An armrest made of 1 mm aluminium sheet needs its inner side strengthened where a fixed 10 mm pin limits its swing. Seen from the pivot, where an 18 mm hub passes through, the pin lies at 28 mm radius and 19 degrees below the forward line when the armrest is at its lowest, and it must allow 110 degrees of lift; it reaches 5 mm into the armrest, whose rear wall is 29.4 mm behind the pivot at its level and 25.8 mm behind it 39 mm lower down. A hand on the armrest's tip presses the lowest stop with 1.2 kN; two a year.

5052-H32 yields at about 195 MPa, but at only about 90 where the hub's weld close by has softened it. The side sheet alone would take 1,200 / (10 × 1) = 120 MPa on its edge, and every knock would widen the slot. A 3 mm plate of 5052 behind it shares the load over 4 mm and brings this to 30 MPa. It also stays within the pin's 5 mm reach.

The plate is laser cut with a curved slot 10.8 mm wide on the 28 mm radius. Its ends allow for the 0.8 mm of play, so the armrest still swings 110 degrees. At the end that carries the hand's load, about 9 mm of metal remains.

An 18.2 mm hole fits round the hub. The plate is welded to the hub and the side, so the stop's force goes straight to the pivot. Its straight rear edge lies 0.2 mm clear of the armrest's rear wall and stops 1 mm short of the 30 mm bend where that wall turns forward. If it ran 5 mm further up, its sharp upper corner would cut 0.1 mm into the bend.

The model, in FreeCAD:

```python
"""Stop plate."""

import FreeCAD as App
import Part
from FreeCAD import Vector
from math import asin, atan2, cos, degrees, dist, radians, sin

ARM_SWING = 110
PLATE = 3
SHELL = 1
SEAM = 0.2
ARM_HEEL = (-22, -90)
ARM_SHOULDER = (-34, 38, 30)
ARM_HUB = 18
STOP_PIN, STOP_PLAY, STOP_R, STOP_ANGLE = 10, 0.8, 28, -19
STOP_PLATE, STOP_PLATE_REAR = [(10, -11, 28), (31, -4, 8), (0, 0, 14)], (90, 51)  # its rounds; its ends up the armrest's rear wall, short of the bend


def polar(radius, angle, about=(0, 0)):
    return about[0] + radius * cos(radians(angle)), about[1] + radius * sin(radians(angle))


def heading(a, b):
    return degrees(atan2(b[1] - a[1], b[0] - a[0]))


def run(a, b):
    """The straight from circle a to circle b. A circle is (x, y, r), passed anticlockwise."""
    side = heading(a, b) + degrees(asin((a[2] - b[2]) / dist(a[:2], b[:2]))) - 90
    return polar(a[2], side, a), polar(b[2], side, b)


def arc(*points):
    return Part.Arc(*[Vector(x, y, 0) for x, y in points]).toShape()


def course(circles):
    """A wire of straights and arcs round the circles."""
    circles = [(*c, 0)[:3] for c in circles]
    following = circles[1:] + circles[:1]
    lines, edges = [run(a, b) for a, b in zip(circles, following)], []
    for (start, end), circle, (leave, _) in zip(lines, following, lines[1:] + lines[:1]):
        edges.append(Part.makeLine(Vector(*start, 0), Vector(*end, 0)))
        if circle[2] > 0:
            first = heading(circle, end)
            sweep = (heading(circle, leave) - first) % 360
            edges.append(arc(end, polar(circle[2], first + sweep / 2, circle), leave))
    return Part.Wire(edges)


def outline(*circles):
    return Part.Face(course(circles))


def stop_slot():
    spare = degrees(STOP_PLAY / 2 / STOP_R)
    first, last = STOP_ANGLE - spare, STOP_ANGLE - ARM_SWING + spare
    middle = (first + last) / 2
    r = (STOP_PIN + STOP_PLAY) / 2
    inner, outer = STOP_R - r, STOP_R + r
    return Part.Face(Part.Wire([
        arc(polar(outer, last), polar(outer, middle), polar(outer, first)),
        arc(polar(outer, first), polar(r, first + 90, polar(STOP_R, first)), polar(inner, first)),
        arc(polar(inner, first), polar(inner, middle), polar(inner, last)),
        arc(polar(inner, last), polar(r, last - 90, polar(STOP_R, last)), polar(outer, last)),
    ]))


up = heading(ARM_HEEL, ARM_SHOULDER)
rear = [polar(SHELL + SEAM, up - 90, polar(along, up, ARM_HEEL)) for along in STOP_PLATE_REAR]
plate = outline(*rear, *STOP_PLATE).extrude(Vector(0, 0, PLATE))
plate = plate.cut(stop_slot().extrude(Vector(0, 0, PLATE)))
plate = plate.cut(Part.makeCylinder((ARM_HUB + SEAM) / 2, PLATE))

result = plate
Part.show(result)
```
